- Turns the outer half of a robot's hollow wrist.
- Datum: the point where its axis crosses the driving gear's at 60°; z runs along its own axis. Seen from there, the two gears stand 120° apart.
- Driving gear: bevel, ratio 1:1, 35 teeth of module 3, 20°, face 11 mm.
- Driven body: face at z = 51, with ten M5 threads on a circle of 118. The screws come from the gear's side.
- Main bearing: inner ring 130 mm bore, z = 48 to 63, to be clamped between gear and body.
- Inside the gear sits another bearing, 90 mm outside and 13 wide, from z = 38, on a 0.5 mm shim. A flat ring with ten M4 on a circle of 98 holds it.
- A gear hub of 66 mm turns in the middle. Its teeth, 74.4 mm across, go in through the bore from the body's side.
- Peak torque 140 N m, both ways, in grease.
- 300 a year.

Equal gears that stand 120° apart have pitch cones of 60°, so this is nearly a flat ring with teeth. At the middle of the face 140 N m is 2.9 kN, about 230 MPa at the root. 42CrMo4 with induction-hardened teeth carries that, and only the teeth need heating, so the ground seats stay true.

Behind the teeth a neck leads to a flange 136 mm across. The teeth end at a radius of 53.7 mm and the M5 heads begin at 54.8, so a key passes straight by.

The flange bears on the main bearing's inner ring at z = 48, and a low spigot centres it. The gear ends at 50.5, half a millimetre short of the body, so the screws clamp the ring and not the gear. The inner bearing stands out by the same amount, for its own clamp ring.

The blank is turned from hollow bar. A ball cutter mills the teeth, which at 300 a year spares a special machine.

The part in build123d (millimetres):

```python
"""Ring bevel gear."""

import math
from collections import namedtuple
from functools import cache
from build123d import *

WRIST_TILT = 60
Bevel = namedtuple("Bevel", "teeth face")
BEVEL_MODULE = 3
LARGE_BEVEL = Bevel(35, 11)
PRESSURE_ANGLE = 20
BEVEL_BACKLASH = 0.1
SLIP = 0.03
LEAD_IN = 0.5
NIP = 0.5  # left open, so that screws or a hub clamp a bearing ring
PITCH = {3: 0.5, 4: 0.7, 5: 0.8, 6: 1, 8: 1.25, 10: 1.5, 12: 1.75, 16: 2}
CLEARANCE = {3: 3.4, 4: 4.5, 5: 5.5, 6: 6.6, 8: 9, 10: 11, 12: 13.5}
DRILL_POINT = 140


def sin(a):
    return math.sin(math.radians(a))


def cos(a):
    return math.cos(math.radians(a))


def tan(a):
    return math.tan(math.radians(a))


def polar(r, a):
    return r * cos(a), r * sin(a)


def circle_of(d, count, first=0):
    return tuple(polar(d / 2, first + 360 * k / count) for k in range(count))


def above(x, y, z):
    return Plane((x, y, z), x_dir=(1, 0, 0), z_dir=(0, 0, 1))


def below(x, y, z):
    return Plane((x, y, z), x_dir=(1, 0, 0), z_dir=(0, 0, -1))


class Belt(list):
    """Circles (x, y, r), anticlockwise, with a taut band round them as the figure's outline."""


Screws = namedtuple("Screws", "d length grip points sink gasket washer", defaults=(0, 0, 0))
Ring = namedtuple("Ring", "bore outside wide")
ONE = [(0, 0)]
J5_BEARING = Ring(130, 160, 15)
IDLER_BEARING = Ring(60, 90, 13)
SHIM = 0.5
SEAM_Z = 48
RING_SCREWS, RING_TOP = Screws(5, 20, 11, circle_of(118, 10, 18)), SEAM_Z + 2.5
IDLER_THROAT, IDLER_Z = 79, RING_TOP + NIP - IDLER_BEARING.wide
CLAMP_RING = Ring(82, 107, 3)
CLAMP_SCREWS = Screws(4, 8, CLAMP_RING.wide + NIP, circle_of(98, 10))


def outline(figure, inset=0.0):
    """The face of a Belt, or of corners (x, y, radius), moved inward by inset. A negative radius is a chamfer."""
    bends = []
    if isinstance(figure, Belt):
        if len(figure) == 1:
            return Face(Wire.make_circle(figure[0][2] - inset, above(*figure[0][:2], 0)))
        normals = [math.degrees(math.atan2(b[1] - a[1], b[0] - a[0]) - math.acos((a[2] - b[2]) / math.dist(a[:2], b[:2]))) for a, b in zip(figure, figure[1:] + figure[:1])]
        for k, (x, y, r) in enumerate(figure):
            sweep = (normals[k] - normals[k - 1]) % 360
            bends.append([Vector(x, y) + Vector(polar(r - inset, normals[k - 1] + sweep * f)) for f in (0, 0.5, 1)])
    else:
        points = [Vector(*c[:2]) for c in figure]
        hand = math.copysign(1, sum(a.cross(b).Z for a, b in zip(points, points[1:] + points[:1])))
        for k, p in enumerate(points):
            into, out = (p - points[k - 1]).normalized(), (points[(k + 1) % len(points)] - p).normalized()
            turn = math.degrees(math.atan2(into.cross(out).Z, into.dot(out))) * hand
            p += Vector(0, 0, hand).cross(into + out).normalized() * (inset / cos(turn / 2))
            r = figure[k][2] if len(figure[k]) > 2 else 0
            if r > 0:
                r = max(r - math.copysign(1, turn) * inset, min(r, 3))
                leg = r * tan(abs(turn) / 2)
                bends.append([p - into * leg, p + (out - into).normalized() * (r / cos(turn / 2) - r), p + out * leg])
            else:
                bends.append([p + into * r, p - out * r] if r else [p])
    edges = []
    for bend, following in zip(bends, bends[1:] + bends[:1]):
        if len(bend) > 1:
            edges.append(Edge.make_three_point_arc(*bend) if len(bend) == 3 else Edge.make_line(*bend))
        if (following[0] - bend[-1]).length > 1e-6:
            edges.append(Edge.make_line(bend[-1], following[0]))
    return Face(Wire(edges))


def turn(profile, at=Plane.XY, mode=Mode.ADD, start=0, sweep=360):
    """Revolves corners (r, z) about the z of a plane."""
    return revolve(at.location * Rot(0, 0, start) * Plane.XZ.location * outline(profile), Axis(at.origin, at.z_dir), sweep, mode=mode)


def holes(profile, points, at=Plane.XY):
    """A turned hollow at each point of a plane."""
    hollow = Solid.revolve(Plane.XZ * outline(profile), 360, Axis.Z)
    add([at.location * Pos(x, y) * hollow for x, y in points], mode=Mode.SUBTRACT)


def drill(d, z0, z1, points=ONE, at=Plane.XY):
    holes([(0, z0), (d / 2, z0), (d / 2, z1), (0, z1)], points, at)


def thread_depths(screws):
    """Depth of the thread and of the drilled hole under the joint face."""
    thread = math.ceil(screws.length - screws.grip - screws.gasket - screws.washer + 1.5 * PITCH[screws.d])
    return thread, thread + 2 * PITCH[screws.d]


def point_of(d):
    return d / 2 / tan(DRILL_POINT / 2)


def tap(screws, at=Plane.XY, through=0):
    """Tapped holes under a joint face: blind, or through a wall that ends within the given depth."""
    if through:
        return drill(screws.d, -through, 0.5, screws.points, at)
    (thread, deep), core = thread_depths(screws), screws.d - PITCH[screws.d]
    holes([(0, 0.5), (screws.d / 2, 0.5), (screws.d / 2, -thread), (core / 2, -thread), (core / 2, -deep), (0, -deep - point_of(core))], screws.points, at)


def clear(screws, at=Plane.XY, sunk=14):
    """Clearance holes above a joint face, with their counterbores or spot faces."""
    drill(CLEARANCE[screws.d], -1, screws.grip + 1, screws.points, at)
    if screws.sink:
        drill(screws.sink, screws.grip, screws.grip + sunk, screws.points, at)


C = -LEAD_IN  # a chamfered corner of a profile
CONE = 90 - WRIST_TILT / 2  # pitch cone of the 1:1 bevels
BEVEL_TIP, BEVEL_ROOT, BEVEL_RIM = 0.8 * BEVEL_MODULE, -1.1 * BEVEL_MODULE, -1.4 * BEVEL_MODULE  # stub teeth


def involute(r, pitch_r):
    """Degrees by which a flank has turned at radius r, from where it crosses the pitch circle."""
    def roll(angle):
        return math.tan(angle) - angle

    return math.degrees(roll(math.acos(min(1, pitch_r * cos(PRESSURE_ANGLE) / r))) - roll(math.radians(PRESSURE_ANGLE)))


def cone_long(bevel):
    return BEVEL_MODULE * bevel.teeth / 2 / sin(CONE)


def toe(bevel):
    """Size of the teeth at their inner end, against the outer."""
    return 1 - bevel.face / cone_long(bevel)


def back_cone(bevel):
    """The plane of a tooth's outer end; the apex is the origin, and the teeth face it."""
    return Plane(Vector(sin(CONE), 0, cos(CONE)) * cone_long(bevel), x_dir=(0, -1, 0), z_dir=(sin(CONE), 0, cos(CONE)))


def bevel_rim(bevel, bore):
    """Profile of a bevel blank, from its bore over the tips to the foot of the back cone."""
    rim = [back_cone(bevel).from_local_coords((0, high)) * size for size, high in ((toe(bevel), BEVEL_TIP), (1, BEVEL_TIP), (1, BEVEL_RIM))]
    return [(bore / 2, rim[0].Z + (rim[0].X - bore / 2) * tan(CONE)), *((p.X, p.Z) for p in rim)]


def bevel_gap(bevel):
    """A tooth gap on the back cone."""
    pitch = cone_long(bevel) * tan(CONE)
    half = math.degrees((math.pi * BEVEL_MODULE / 4 + BEVEL_BACKLASH / 2) / pitch)
    sides = [[Vector(polar(pitch + high, 90 + s * (half + involute(pitch + high, pitch)))) - (0, pitch) for high in (BEVEL_ROOT, 0, BEVEL_TIP + 0.3)] for s in (1, -1)]
    gap = Face(Wire([*(Edge.make_three_point_arc(*side) for side in sides), *(Edge.make_line(sides[0][k], sides[1][k]) for k in (0, -1))]))
    return gap.fillet_2d(1.2, gap.vertices().sort_by(Axis.Y)[:2])


def gap_angles(bevel):
    """The gaps start a quarter pitch past -X, so that two like rings mesh there."""
    return [180 + 360 * (k + 0.25) / bevel.teeth for k in range(bevel.teeth)]


def cut_bevel_teeth(bevel):
    plane, wire = back_cone(bevel), bevel_gap(bevel).outer_wire()
    gap = Solid.make_loft([plane.offset((size - 1) * cone_long(bevel)) * wire.scale(size, about=(0, 0, 0)) for size in (toe(bevel) - 0.02, 1.02)], ruled=True)
    add([Rot(0, 0, angle) * gap for angle in gap_angles(bevel)], mode=Mode.SUBTRACT)


LARGE_RIM = bevel_rim(LARGE_BEVEL, IDLER_THROAT)
RING_FLANGE = RING_TOP + NIP - RING_SCREWS.grip
RING_BEVEL_BLANK = [*LARGE_RIM, (LARGE_RIM[-1][0], RING_FLANGE), (68, RING_FLANGE, C), (68, SEAM_Z, C), ((J5_BEARING.bore - SLIP) / 2, SEAM_Z), ((J5_BEARING.bore - SLIP) / 2, RING_TOP, C),
                    (IDLER_BEARING.outside / 2, RING_TOP, C), (IDLER_BEARING.outside / 2, IDLER_Z - SHIM), (IDLER_THROAT / 2, IDLER_Z - SHIM)]


@cache
def make_ring_bevel_gear():
    with BuildPart() as gear:
        turn(RING_BEVEL_BLANK)
        clear(RING_SCREWS, below(0, 0, RING_TOP + NIP))
        tap(CLAMP_SCREWS, above(0, 0, RING_TOP))
        cut_bevel_teeth(LARGE_BEVEL)
    return gear.part


result = make_ring_bevel_gear()
```
